Dusty air passes from a floating brush deck into a fixed wall, and the joint between them must stay tight while the deck moves. X points forward from the robot's axis, and heights are from the floor. The wall lies between X −36.4 and −34 and has a window 86 mm wide, from 18 to 47 mm high. The deck's duct is 80 mm wide, 19 to 41.7 mm high, and ends at X −22 with a bead 0.7 mm high and 0.8 mm long. The deck turns about an axis at X 44, height 19, by 4° down and 7.5° up. Only its own weight, about 2.3 N, holds it on the floor, so the joint should resist as little as it can. Behind the wall, a removable container presses a foam gasket against the joint at X −38.4. The sides are free to Y ±48.5. The floor plate, 14 to 16 mm high, is closed behind the wall and open ahead of X −33.6. Suction reaches 8,500 Pa, and 60,000 are needed yearly.

At the duct's end, 66 mm from the hinge, the deck's swing means 4.6 mm down and 8.6 mm up, in a gap of only 12 mm. A straight sleeve would have to stretch; two folds, each 5 mm deep, bend instead.

Soft silicone of about 30 Shore A is pressed in a mould and stripped off its core. The walls are about 0.7 mm thick, on the flanks of the folds as on their crests. I estimate 0.45 N/mm at the duct, still to be tested, as is the hold against full suction. By this estimate a boot with its cuff moulded level with the duct keeps the deck from dropping all the way: the roller lies 38 mm from the hinge, but its motor, a third of the weight, only 23 mm. The weight so acts at about 33 mm, pulls at the duct with 1.15 N, and lowers it by 2.6 mm of the 4.6. The cuff is therefore moulded 2.5 mm lower, and is lifted onto the duct, so that the full drop bends the boot by only 2.1 mm and takes 0.95 N; the weight manages that as long as the test shows no more than 0.55 N/mm. The price is that the boot presses the duct down with 1.1 N on a level floor, and that the full rise takes 5 N instead of 3.9 N.

A flange 92 mm wide and 2 mm thick lies behind the wall and gives the gasket a flat face at X −38.4. The first fold starts 0.6 mm in front of the wall, so the boot snaps into the window without screws, with that much play. The cuff is 0.4 mm tighter than the duct on each side and sits ahead of its bead, which keeps it on.

The part in FreeCAD (millimetres):

```python
"""Throat boot."""

import math
import FreeCAD as App
import Part
from FreeCAD import Vector

WALL = 2
ROLLER_X = 6
ROLLER_R = 19.4
ROLLER_Z = ROLLER_R - 0.4
TUNNEL_R = 20.5
THROAT_W = 76
THROAT_Z = (21, 39.5)
FOLDS, FOLD_X, FOLD_DEPTH, FOLD_FLANK, FOLD_CREST, FOLD_ROOT, BELLOWS_WALL = 2, -33.4, 5, 2.4, 1.3, 0.6, (0.45, 0.7)  # how far the inside outline is shifted from the outside one, along the duct and across it; the walls come out about 0.7 thick
BAY_FRONT_X = -35.2
BOOT_WINDOW = (86, 18, 47)
BOOT_FACE_X = -38.4
CUFF_DROP = 2.5  # the cuff is moulded so much lower than the level duct, so that the deck's weight can bend the boot to the full drop


def rect(x, y0, y1, z0, z1, r):
    """A rounded rectangle across the duct at x."""
    m = r * (1 - math.sqrt(0.5))
    points = [Vector(x, y, z) for y, z in (
        (y0, z0 + r), (y0 + m, z0 + m), (y0 + r, z0),
        (y1 - r, z0), (y1 - m, z0 + m), (y1, z0 + r),
        (y1, z1 - r), (y1 - m, z1 - m), (y1 - r, z1),
        (y0 + r, z1), (y0 + m, z1 - m), (y0, z1 - r),
    )]
    edges = []
    for k in range(0, 12, 3):
        start, middle, end = points[k:k + 3]
        edges.append(Part.Arc(start, middle, end).toShape())
        edges.append(Part.LineSegment(end, points[(k + 3) % 12]).toShape())
    return Part.Wire(edges)


def boot_sections(inner):
    """Outlines of the bellows from the flange to the cuff, outside or inside."""
    width, low, high = BOOT_WINDOW
    window, cuff = Vector(width / 2, low, high), Vector(THROAT_W / 2 + WALL + 0.3, ROLLER_Z - 0.3 - CUFF_DROP, THROAT_Z[1] + WALL + 0.5 - CUFF_DROP)
    rows, x = [(BOOT_FACE_X, 0, 0, 0)], FOLD_X  # place, way gone from window to cuff, depth, flank that rises or falls
    for k in range(FOLDS):
        start, middle, end = (k / FOLDS, (k + 0.5) / FOLDS, (k + 1) / FOLDS)
        rows += [(x, start, 0, 1), (x + FOLD_FLANK, middle, FOLD_DEPTH, 1), (x + FOLD_FLANK + FOLD_CREST, middle, FOLD_DEPTH, -1), (x + 2 * FOLD_FLANK + FOLD_CREST, end, 0, -1)]
        x += 2 * FOLD_FLANK + FOLD_CREST + FOLD_ROOT
    rows.append((ROLLER_X - TUNNEL_R - WALL - 0.9, 1, 0, 0))
    along, across = BELLOWS_WALL if inner else (0, 0)
    sections = []
    for x, share, depth, flank in rows:
        (half, bottom, top), out = window + (cuff - window) * share, depth - across
        sections.append(rect(x + flank * along, -half - out, half + out, bottom - out, top + out, 3 - 1.7 * share + out))
    return sections


def boot_flange():
    width, low, high = BOOT_WINDOW
    outline = rect(BOOT_FACE_X, -width / 2 - 3, width / 2 + 3, low - 1.3, high + 3, 4)
    return Part.Face(outline).extrude(Vector(BAY_FRONT_X - 1.2 - BOOT_FACE_X, 0, 0))


# soft silicone, 30 Shore A; its flange and first fold hold it in the wall
boot = Part.makeLoft(boot_sections(False), True, True).fuse(boot_flange()).removeSplitter()
boot = boot.cut(Part.makeLoft(boot_sections(True), True, True)).removeSplitter()

result = boot
Part.show(result)
```
